When a ball screw axis overruns, its nut meets a soft ring buffer, 44 mm outside and 27 inside, round the screw. The nut's flange has proud screw heads that would cut the ring. We need something on the flange that gives the buffer a flat face.

From the screw's axis: the screw is 16 mm in diameter. The flange is 48 mm round with flats 40 mm apart, and has six 5.5 mm holes on a 38 mm circle, at 0, 45, 135, 180, 225 and 315 degrees; the flats lie at 90 and 270. M5 screws pass through your part and the flange together. On the flat sides, a cover lies 24.5 mm away and guide rails 23 mm away. A hit brings 20 J over 15 mm. Four per machine, 48 a year.

The heads have to vanish below the surface, so this is a plate with countersinks. An M5 countersunk head is 11.2 mm wide and needs 2.9 mm of depth down to the 5.5 mm hole. Stock 6061 plate of 4.76 mm leaves metal under it.

Outside, a 48 mm circle like the flange's would be too small: the heads at 0 and 180 degrees reach 24.6 mm from the axis. I make it 52 mm, which leaves 1.4 mm of rim. A full circle of that size would hit both cover and rails, so it gets two flats, in line with the flange's. At the flange's 40 mm they would be too close together for the 44 mm buffer: the ring would hang 2 mm over each flat, and the two edges would press into it. I put them 44 mm apart, which carries the whole ring and still clears the rails by 1 mm and the cover by 2.5 mm. The bore is 18 mm, 1 mm clear of the screw all round.

The hit averages 20 / 0.015 = 1.3 kN, spread over the ring and backed by the flange. The outline is laser cut, the holes are drilled and countersunk, and tumbling takes off the burrs that would nick the buffer.

The part in CadQuery (millimetres):

```python
"""Striker plate."""

import math
import cadquery as cq

CLEAR = {3: 3.4, 4: 4.5, 5: 5.5, 6: 6.6, 8: 9, 12: 13.5}  # ISO 273 medium
SUNK_HEAD = 2.24  # ISO 10642: head over thread
PLATE_5 = 4.76


def circle_of(radius, angles):
    return [(radius * math.cos(math.radians(a)), radius * math.sin(math.radians(a))) for a in angles]


SCREW_PASSAGE = 18
STRIKER_FLATS = 44  # as wide as the buffer, so its whole ring lies on the plate
NUT_PCD = 38
NUT_ANGLES = (0, 45, 135, 180, 225, 315)
STRIKER_D = 52

plate = (
    cq.Workplane("XY")
    .circle(STRIKER_D / 2)
    .circle(SCREW_PASSAGE / 2)
    .extrude(PLATE_5)
    .intersect(cq.Workplane("XY").box(STRIKER_D + 2, STRIKER_FLATS, PLATE_5, centered=(True, True, False)))
    .faces(">Z")
    .workplane(origin=(0, 0, PLATE_5))
    .pushPoints(circle_of(NUT_PCD / 2, NUT_ANGLES))
    .cskHole(CLEAR[5], SUNK_HEAD * 5, 90)
)

result = plate
```
